This gear drives a toy's dance cam and must slip when a child holds a limb.

It sits on the round sleeve of a nylon pinion. Datum: that pinion's rear face, depths to the rear. The sleeve is 4.2 mm there and tapers by 0.55° a side. Six radial ridges stand on the face out to 3.7 mm radius, 0.6 mm high, 1.3 mm wide at the foot and 0.44 mm at the crest.

A spring pushes the gear onto the ridges: 5.8 mm outside, 13.4 mm free, 3.7 N/mm, resting on a collar at 10.2 mm. We want 18 N, which slips at about 0.1 N m.

It is driven at 4 to 1 by a nylon pinion on an axis 15 mm away: 12 teeth, module 0.5, shift +0.3, reaching from −0.35 to 3.1 mm. Right behind that pinion turns a wheel of 11.55 mm tip radius. Greased; 200,000 a year.

Four to one on 12 teeth gives 48, with a shift of −0.3 to suit the pinion and the 15 mm centres. Acetal runs well against both nylon neighbours, and moulding forms teeth and pockets together.

When it slips, the gear rides back 0.6 mm. The next wheel starts at 3.1 mm, so I make the gear 2.2 mm thick: it reaches 2.8 mm, stays in mesh and clears by 0.3 mm.

Six pockets take the ridges with 0.03 mm of room. The bore is 4.28 mm, free to turn and slide on the sleeve.

The spring needs 4.9 mm of squeeze for 18 N, so its seat must lie at 1.7 mm. I sink it 0.5 mm into the rear face. That also centres the spring, which passes the neighbouring wheel's tips with only 15 − 11.55 − 2.9 = 0.55 mm.

A recess 0.7 mm deep thins the web and hides the gate.

CAD program (build123d, mm):

```python
"""Clutch wheel. It turns about Y, which runs to the rear; the pinion's rear face, from which the brief counts depths, lies at Y = -12.2."""

import math
from functools import cache
from build123d import *

POST_DRAFT = 0.8
GAP = 0.1  # round a piece that is trapped
MODULE, BACKLASH = 0.5, 0.05
PINION_TIP, ROOT_ROUND = 0.9, 0.3  # in modules: a pinion's addendum, and the height of the round at each root
WEB_RECESS = 0.7  # the gates lie in it, off the thrust faces
CLUTCH_WHEEL = 48
DRIVE_SHIFT = 0.3
CASE_FRONT = -15.4
END_PLAY = 0.15
CLUTCH_Y = (CASE_FRONT + END_PLAY, -12.2, -10, -2, 1)  # pinion from, wheel from, wheel to, collar from, collar to
PIN_D = 2
BORE_D = 2.08
SLEEVE_D = 4.2
DETENTS = 6
DETENT_H = 0.6
SPRING_SEAT = CLUTCH_Y[2] - 0.5  # sunk in the clutch wheel; with the sleeve it keeps the spring off the drive gear
CLUTCH_SPRING = dict(wire=0.7, outer=5.8, active_coils=5, free_length=13.4, fitted_length=CLUTCH_Y[3] - SPRING_SEAT)  # 18 N: greased, it slips at 0.22 N m on the cam


def slope(angle):
    return math.tan(math.radians(angle))


def at(x, z, angle=0, y=0):
    """A place in the front view, turned anticlockwise by angle."""
    return Pos(x, y, z) * Rot(0, -angle, 0)


def across(y):
    """The sketch plane at depth y: its x and y are X and Z, and it extrudes toward the front."""
    return Plane.XZ.offset(-y)


def turned(profile, x=0, z=0):
    """A profile of (radius, y), turned about the line along Y through x, z."""
    face = Face(Wire.make_polygon([(r, y, 0) for r, y in profile]))
    return at(x, z, 100) * Solid.revolve(face, 360, Axis.Y)


def post(x, z, y0, y1, d, draft=POST_DRAFT, bore=0):
    """A round post of diameter d at y0, which narrows toward y1 by draft (a negative one widens it)."""
    return turned([(bore / 2, y0), (d / 2, y0), (d / 2 - slope(draft) * abs(y1 - y0), y1), (bore / 2, y1)], x, z)


def gear_face(teeth, shift=0, module=MODULE):
    """Involute teeth of 20 degrees with round roots, the first on +X; a pinion's tips are cut back so that they keep a land."""
    pitch = module * teeth / 2
    base, root, tip = pitch * math.cos(math.radians(20)), pitch + module * (shift - 1.25), pitch + module * (shift + (PINION_TIP if shift > 0 else 1))
    involute = lambda r: math.tan(a := math.acos(base / r)) - a
    half = lambda r: (module * (math.pi / 2 + 2 * shift * slope(20)) - BACKLASH) / (2 * pitch) + involute(pitch) - involute(max(r, base))
    foot = root + ROOT_ROUND * module
    low, edges = base if base > foot + 0.05 else foot, []
    for k in range(teeth):
        on = lambda r, flank: Vector(r, 0).rotate(Axis.Z, math.degrees(k * math.tau / teeth + flank * half(r)))
        edges += [Edge.make_three_point_arc(*(on(r, flank) for r in (low, (low + tip) / 2, tip))) for flank in (-1, 1)]
        edges += [Edge.make_line(on(foot, flank), on(low, flank)) for flank in (-1, 1) if low > foot]
        edges += [Edge.make_line(on(tip, -1), on(tip, 1)), Edge.make_three_point_arc(on(foot, 1), on(root, 0).rotate(Axis.Z, 180 / teeth), on(foot, -1).rotate(Axis.Z, 360 / teeth))]
    return Face(Wire(edges))


def teeth_between(y0, y1, teeth, shift=0, module=MODULE):
    return Solid.extrude(across(y0) * gear_face(teeth, shift, module), (0, y1 - y0, 0))


def wheel_recess(y, way, teeth, hub, module=MODULE):
    """Thins a wheel's web from the face at y."""
    rim = module * (teeth / 2 - 4.4)
    return turned([(hub, y), (hub + 0.2, y + way * WEB_RECESS), (rim - 0.2, y + way * WEB_RECESS), (rim, y)])


def detents(grow=0):
    """Radial teeth with steep ramps on the clutch's face."""
    y = CLUTCH_Y[1]
    with BuildPart() as teeth:
        with BuildSketch(Plane.YZ.offset(SLEEVE_D / 2 - 0.3)) as ramp:
            Polygon((y, -0.65 - grow), (y + DETENT_H + grow, -0.22 - grow), (y + DETENT_H + grow, 0.22 + grow), (y, 0.65 + grow), align=None)
        extrude(ramp.sketch, 1.9 + 6 * grow)
    return [at(0, 0, 360 * k / DETENTS) * teeth.part for k in range(DETENTS)]


@cache
def make_clutch_wheel():
    _, face, end, *_ = CLUTCH_Y
    with BuildPart() as gear:
        add(teeth_between(face, end, CLUTCH_WHEEL, -DRIVE_SHIFT))
        add([wheel_recess(end, -1, CLUTCH_WHEEL, 4.4), post(0, 0, face, end, SLEEVE_D + BORE_D - PIN_D, 0), *detents(0.03)], mode=Mode.SUBTRACT)
        add(post(0, 0, SPRING_SEAT, end, CLUTCH_SPRING["outer"] + GAP, -15), mode=Mode.SUBTRACT)
    return gear.part


result = make_clutch_wheel()
```
